Design the hollow motor shaft of a large robot joint. It drives the gear's cam at up to 2,500 rpm and takes 3.8 N m from the brake. 1,000 a year.

From z = 0 at the gear end it carries:
- the cam: 35.02 mm bore over the first 2 mm, four M3 screws on a 28 mm circle at 45°, reaching 4.3 mm in; it pushes and pulls along the axis
- a seal sleeve, 35 mm bore, z = 2.2 to 7.8
- a ball bearing 35 × 47 × 7, z = 7.8 to 14.8; behind it a fixed plate, 2 mm thick, with a 43 mm hole
- a bonded magnet ring, 62 mm bore, z = 19.8 to 42.8
- a ball bearing 25 × 37 × 7, z = 48.3 to 55.3
- a brake disc, 24.1 mm bore with flats 22 mm apart, z = 71.4 to 74.2, free to slide
- a bonded encoder ring, 21 mm bore, z = 75.3 to 82.

A 16 mm cable tube runs through it at another speed, with a 22 × 3 mm seal at the gear end against grease.

Seven things must go onto one shaft, so the order of its diameters decides the shape. It is turned from C45, with the bearing seats ground and the flats milled.

A collar 66 mm across stops the magnet ring. Behind it the shaft only gets thinner: 61.95, 27.5, 25.01, 24 and 20.95 mm, so that ring, bearing, brake disc and encoder ring all slide on from the rear. Sleeve and front bearing go on from the gear end, over a 35.01 mm seat, up to a 38 mm shoulder that passes the fixed plate's hole. This shoulder takes the cam's pull toward the gear; the pressed sleeve, backed by the cam, takes its push.

The bore is 18 mm, 1 mm clear of the cable tube all round. At the gear end it widens to 22 mm for the seal, which leaves 1.5 mm of steel inside the M3 threads and 2 mm outside. The flats are 21.92 mm apart and 7 mm long, longer than the disc, so the disc can move when the brake opens. The bonded seats are 0.05 mm under size for the glue.

The part in CadQuery (millimetres):

```python
"""Rotor shaft 32. Its gear end, z = 0 in the brief, lies at z = 71.7 here."""

import math
import cadquery as cq

PILOT_PLAY = 0.04  # off the shaft of each pilot
GLUE_PLAY = 0.05  # bonded seats
SEAT_GRIP = 0.012  # k5 and N6 seats of pressed bearing rings
LEAD_IN = 0.5  # chamfer on turned edges
PITCH = {3: 0.5}
TAP_DRILL = {3: 2.5}
SCREW_LENGTHS = (5, 6, 8, 10, 12, 16, 20, 25, 30, 35, 40, 45, 50)
CAM_SCREWS = 4
LIP = 2  # depth of the pilots between sensor, gear ring, motor flange and stator support
TUBE_SEAL_W = 3
RETAINER_T = 2  # plate over the front bearing's outer ring
FLANGE_T = 12.5  # motor flange
WAVE_WASHER_T = 1
MAGNET_OVERHANG = 2
READER_T, READER_AIR = 0.9, 0.4  # encoder chip, and its gap to the ring
READ_GAP = READER_T + READER_AIR

tube_seal_od, shaft_bore, journal = 22, 18, 35
cam_pcd, cam_m = 28, 3
rear_bearing = (25, 37, 7)
brake_shaft, flats, shaft_end, brake_t = 24, 22, 21, 18
post = 25
z_ring, ring_w = 60, 14
stack, coil_gap, coil_end, rotor_bore = 19, 1, 6, 62

# z runs from the housing's mouth toward the cap
z_flange = z_ring + ring_w
z_shaft = z_flange - 0.3 - LIP
z_support = z_flange + FLANGE_T
z_stack = z_support + coil_gap + coil_end
z_end_wall = z_stack + stack + coil_end + 1.5
z_brake = z_end_wall + rear_bearing[2] + WAVE_WASHER_T + 2
z_reader = z_brake + post
z_track = z_reader - READ_GAP
end = z_track - 0.5
flats_start = z_brake + brake_t - 8


def half_section(start, outside, inside):
    """Closed contour of a turned shape as (r, z), with a lead-in on every outside edge."""
    def corners(steps):
        starts = [start] + [z for _, z in steps[:-1]]
        return [cq.Vector(d / 2, z) for (d, top), begin in zip(steps, starts) for z in (begin, top)]

    loop = corners(outside) + corners(inside)[::-1]
    points = []
    for k, p in enumerate(loop):
        come, go = p - loop[k - 1], loop[(k + 1) % len(loop)] - p
        if come.cross(go).z > 0:
            edge = min(LEAD_IN, round(0.3 * min(come.Length, go.Length), 1))
            points += [p - come.normalized() * edge, p + go.normalized() * edge]
        else:
            points.append(p)
    return [(q.x, q.y) for q in points]


def screw_length(m, grip, hold=1.5):
    """The shortest stock screw that passes grip and goes hold diameters into its thread."""
    return next(n for n in SCREW_LENGTHS if n >= grip + hold * m - 0.01)


# Hollow: wave generator, front bearing, magnet ring, rear bearing, brake disc and encoder ring in turn.
# A seal in its nose runs on the cable tube.
outside = [
    (journal + SEAT_GRIP, z_support),
    (journal + 3, z_support + RETAINER_T + 1),
    (rotor_bore + 4, z_stack - MAGNET_OVERHANG),
    (rotor_bore - GLUE_PLAY, z_stack + stack),
    (rear_bearing[0] + 2.5, z_end_wall),
    (rear_bearing[0] + SEAT_GRIP, z_end_wall + rear_bearing[2]),
    (brake_shaft, z_brake + brake_t - 1),
    (shaft_end - GLUE_PLAY, end),
]
inside = [(tube_seal_od, z_shaft + TUBE_SEAL_W + LEAD_IN), (shaft_bore, end)]
shaft = (
    cq.Workplane("XZ")
    .polyline(half_section(z_shaft, outside, inside))
    .close()
    .revolve(360, (0, 0, 0), (0, 1, 0))
)

# flats that drive the brake disc
flat_y = flats / 2 - PILOT_PLAY + 2.5
shaft = shaft.cut(
    cq.Workplane("XY", origin=(0, 0, flats_start))
    .pushPoints([(0, flat_y), (0, -flat_y)])
    .rect(brake_shaft, 5)
    .extrude(8)
)

# wave generator threads: blind, with run-out behind the screw's tip
grip = z_shaft - z_ring
engaged = screw_length(cam_m, grip, 1.2) - grip
thread = math.ceil(2 * (engaged + 2 * PITCH[cam_m])) / 2
depth = math.ceil(2 * (thread + 2 * PITCH[cam_m])) / 2
for d, length in ((cam_m, thread), (TAP_DRILL[cam_m], depth)):
    shaft = shaft.cut(
        cq.Workplane("XY", origin=(0, 0, z_shaft))
        .polarArray(cam_pcd / 2, 45, 360, CAM_SCREWS)
        .circle(d / 2)
        .extrude(length)
    )

result = shaft
```
